Design the sheet from which the iron core of a small outrunner motor is stacked. We build 20,000 motors a year and expect to need several hundred thousand sheets.

All sizes are about the motor's axis.

- Inside: the core is bonded on an aluminium tube 11 mm in diameter.
- Outside: fourteen magnets, 7 mm long, turn round it. Their inner faces lie on a 23.3 mm circle.
- Winding: twelve coils of ten turns, in 0.45 mm enamelled wire, laid in from outside. The core first gets a 0.2 mm insulating coat in the slots and on both ends; its bore and the faces toward the magnets stay bare.
- The sheets must line up when stacked, and the winding machine must know where the teeth are.

The motor turns at up to about 34,000 rpm, which makes a field of some 4,000 Hz in the iron, and gives 0.2 N m at its peak. It runs hot in bursts.

At this count the part belongs on a progressive die, in electrical steel 0.35 mm thick. Seventeen sheets make a core 5.95 mm high, inside the length of the magnets. Sheets of 0.2 mm would cut the eddy loss to a third, since it goes with thickness squared, but a core would take about thirty. I accept the extra heat.

The outside is 23 mm, for a 0.15 mm air gap. The bore is 11.04 mm, which leaves a film of adhesive. Twelve teeth, 2.1 mm wide, carry the coils and end in shoes that keep the wire in. The slot mouths are 1.3 mm; with 0.2 mm of coat on each side, 0.9 mm remains for the 0.45 mm wire.

A notch 1.2 mm wide in the bore keys the sheets on the stacking mandrel and in the winder. It lies behind a tooth, where the iron is deepest.

The part in build123d (millimetres):

```python
"""Stator sheet."""

import math
from build123d import *

TUBE_D = 11
STATOR_D = 23
SHEET_T = 0.35
TEETH = 12
YOKE_D, TOOTH_W, SHOE_T, SLOT_MOUTH, GLUE_GAP = 13.8, 2.1, 0.8, 1.3, 0.04
KEY_W = 1.2
KEY_DEPTH = 0.5


def rounded(corners):
    """A face through corners (x, y, radius)."""
    with BuildSketch(mode=Mode.PRIVATE) as sketch:
        points = [c[:2] for c in corners]
        turn = sum(a[0] * b[1] - a[1] * b[0] for a, b in zip(points, points[1:] + points[:1]))
        Polygon(*(points if turn > 0 else points[::-1]), align=None)
        for x, y, radius in corners:
            if radius:
                fillet(sketch.vertices().sort_by_distance((x, y, 0))[0], radius)
    return sketch.sketch.face()


def stator_slot(coat=0):
    """One slot between two teeth, along +x; narrower all round by coat."""
    half, tooth, mouth = math.pi / TEETH, TOOTH_W / 2 + coat, SLOT_MOUTH / 2 - coat
    side = lambda r: (r * math.cos(half - math.asin(tooth / r)), r * math.sin(half - math.asin(tooth / r)))
    shoe, corner = STATOR_D / 2 - SHOE_T - coat, 0 if coat else 0.2
    upper = [(*side(YOKE_D / 2 + coat), corner), (*side(shoe), corner), (shoe + 0.15, mouth, corner), (STATOR_D / 2 + 0.8, mouth, corner)]
    return upper + [(x, -y, r) for x, y, r in upper[::-1]]


def key_notch():
    """In the bore, behind the tooth that points along -x."""
    near, far = 1 - TUBE_D / 2, -TUBE_D / 2 - KEY_DEPTH
    return [(near, -KEY_W / 2, 0.2), (near, KEY_W / 2, 0.2), (far, KEY_W / 2, 0.3), (far, -KEY_W / 2, 0.3)]


with BuildPart() as sheet:
    with BuildSketch():
        Circle(STATOR_D / 2)
        Circle((TUBE_D + GLUE_GAP) / 2, mode=Mode.SUBTRACT)
        add(rounded(key_notch()), mode=Mode.SUBTRACT)
        with PolarLocations(0, TEETH, start_angle=180 / TEETH):
            add(rounded(stator_slot()), mode=Mode.SUBTRACT)
    extrude(amount=SHEET_T)

result = sheet.part
```
